The electronics in an exoskeleton's backpack need closing from behind, above a vented metal panel. 100 a year; expect knocks in vans and doorways.

Heights are above the hip axis, y is to the wearer's left of the middle, and depth is behind the chassis' rear face.

- Chassis: 170 mm wide, top at 550. M4 threads at y = ±78, heights 400 and 540.
- The panel below is 3 mm thick and ends at 288. Its upper edge needs support from inside at two screw holes, y = ±25, height 282.
- Handle posts, 14 mm, stand on the chassis at y = ±78, heights 310 and 488. The handle itself begins at depth 46. The hand controller's cradle on it, y = -45 to 45, lies above the beeper and comes as near as depth 35.8, at height 533. The controller lying in it comes nearer still, to depth 32.7 at y = ±73, height 545.
- Two M3 stand-offs end at depth 24.6, y = ±45, height 455.
- The controller cord leaves downward at depth 16, y = 36, height 385, in a 10 mm grommet.
- A beeper near y = 32, height 495, must be heard.
- Two nameplates: 55 mm round, and 60 × 10 mm with round ends.

The cord must leave downward, 16 mm behind the chassis, so a flat lid will not do. I put a 28 mm hump on a 3 mm plate; the hump's underside is 5 mm thick for the grommet. At 100 a year, PA12 printed from powder avoids a mould for this shape, and the open side toward the chassis lets the powder out.

The hump's sides lean inward and its outer edges are rounded by 5 mm, so knocks glance off. Inside, two bosses rest on the stand-offs and keep the middle from being pushed in. With the nameplate lands it reaches depth 32.5, clear of the handle, the cradle and the controller.

The posts stand so near the edge that a round hole would break through it. Slots 15 mm wide, open at the side, avoid that weak sliver.

A lip, 7.5 mm thick, reaches down on the panel's inner side and takes two tapping screws, which hold the seam together. Four 2 mm slits let the beeper be heard.

CAD program (CadQuery, mm):

```python
"""Rear cover.

X points forward, and the chassis' rear face is at x = -200, so depth is -200 - x. Y is to the wearer's left, Z the height above the hip axis.
"""

import cadquery as cq

METRIC = {3: (0.5, 3.4, 6.5), 4: (0.7, 4.5, 8), 5: (0.8, 5.5, 9.5), 6: (1, 6.6, 11), 8: (1.25, 9, 15)}
PACK_X = (-200, -144)
PACK_Y = 85
PACK_Z = (143, 550)
RIM_Y, PANEL_TOP, LID_T = 78, 288, 3
SEAM_SCREWS = [(y, PANEL_TOP - 6) for y in (-25, 25)]
COVER_SCREWS = [(y, z) for y in (-RIM_Y, RIM_Y) for z in (400, 540)]
POSTS = [(y, z) for y in (-RIM_Y, RIM_Y) for z in (310, 488)]
POST_D = 14
BOARD_X, BOARD_T = -153, 1.6
BOARDS = {  # width, height, screw holes
    "processor": (100, 56, [(x, y) for x in (-45, 45) for y in (-23, 23)]),
}
PROCESSOR_AT = (0, 478)
STAND_OFF_L, HUMP_H = 70, 28


def board_screws(name, at):
    """Seen from behind, a board's X runs along the trunk's -Y."""
    return [(at[0] - x, at[1] + y) for x, y in BOARDS[name][2]]


HUMP_SCREWS = [(y, z) for y, z in board_screws("processor", PROCESSOR_AT) if z < PROCESSOR_AT[1]]
LEAD_GLAND, HUMP_X, HUMP_SUNK = (-216, 36, 385), PACK_X[0] - LID_T - HUMP_H, 3


def plane_at(x):
    """A workplane in (y, z) that faces forward."""
    return cq.Workplane("YZ", origin=(x, 0, 0))


def box(x0, x1, y0, y1, z0, z1, radius):
    """A block with its edges along X rounded."""
    return (
        plane_at(x0)
        .center((y0 + y1) / 2, (z0 + z1) / 2)
        .rect(y1 - y0, z1 - z0)
        .extrude(x1 - x0)
        .edges("|X")
        .fillet(radius)
    )


def hump(depth, inset, lift):
    """The hump's section at a depth behind the cover's rear face."""
    low, high = LEAD_GLAND[2] + lift, 545 - inset
    corners = [(60 - inset, low), (68 - inset, high), (-68 + inset, high), (-60 + inset, low)]
    section = cq.Sketch().polygon(corners + corners[:1]).vertices().fillet(12).reset()
    return section.moved(cq.Location((0, 0, -depth)))


def make_rear_cover():
    x, top = PACK_X[0] - LID_T, HUMP_X

    piece = plane_at(x).placeSketch(hump(0, 0, 0), hump(HUMP_H, 8, 0)).loft()
    piece = piece.faces("<X").edges().fillet(5)
    piece = piece.union(box(x, PACK_X[0], -PACK_Y, PACK_Y, PANEL_TOP + 0.5, PACK_Z[1], 3))
    piece = piece.cut(plane_at(x).placeSketch(hump(-LID_T, 2, 5), hump(HUMP_H - LID_T, 10, 5)).loft())

    # lands for the maker's plates
    piece = piece.union(plane_at(top - 1.5).center(0, 462).circle(56 / 2).extrude(2.5))
    piece = piece.union(plane_at(top - 1.5).center(0, 412).slot2D(52 + 11, 11).extrude(2.5))

    # for the beeper's sound, under the cradle
    piece = piece.cut(
        plane_at(top).pushPoints([(32, z) for z in range(488, 504, 5)]).slot2D(20 + 2, 2).extrude(LID_T)
    )

    boss_end = BOARD_X - BOARD_T - STAND_OFF_L
    piece = piece.union(plane_at(top + 2).pushPoints(HUMP_SCREWS).circle(12 / 2).extrude(boss_end - top - 2))

    piece = piece.cut(
        plane_at(x)
        .pushPoints([(1.1 * y, z) for y, z in POSTS])
        .slot2D(0.2 * RIM_Y + POST_D + 1, POST_D + 1)
        .extrude(LID_T)
    )

    # a lip under the ribbed panel
    piece = piece.union(box(PACK_X[0], PACK_X[0] + 7.5, -34, 34, PANEL_TOP - 12, PANEL_TOP + 8, 3))

    piece = piece.cut(plane_at(x).pushPoints(COVER_SCREWS).circle(METRIC[4][1] / 2).extrude(LID_T))
    piece = piece.cut(plane_at(PACK_X[0]).pushPoints(SEAM_SCREWS).circle(2.3 / 2).extrude(8))
    piece = piece.cut(cq.Workplane("XY", origin=LEAD_GLAND).circle(10 / 2).extrude(6))
    piece = piece.cut(plane_at(top).pushPoints(HUMP_SCREWS).circle(METRIC[3][1] / 2).extrude(8))
    piece = piece.cut(plane_at(top).pushPoints(HUMP_SCREWS).circle(METRIC[3][2] / 2).extrude(HUMP_SUNK))
    return piece


result = make_rear_cover()
```
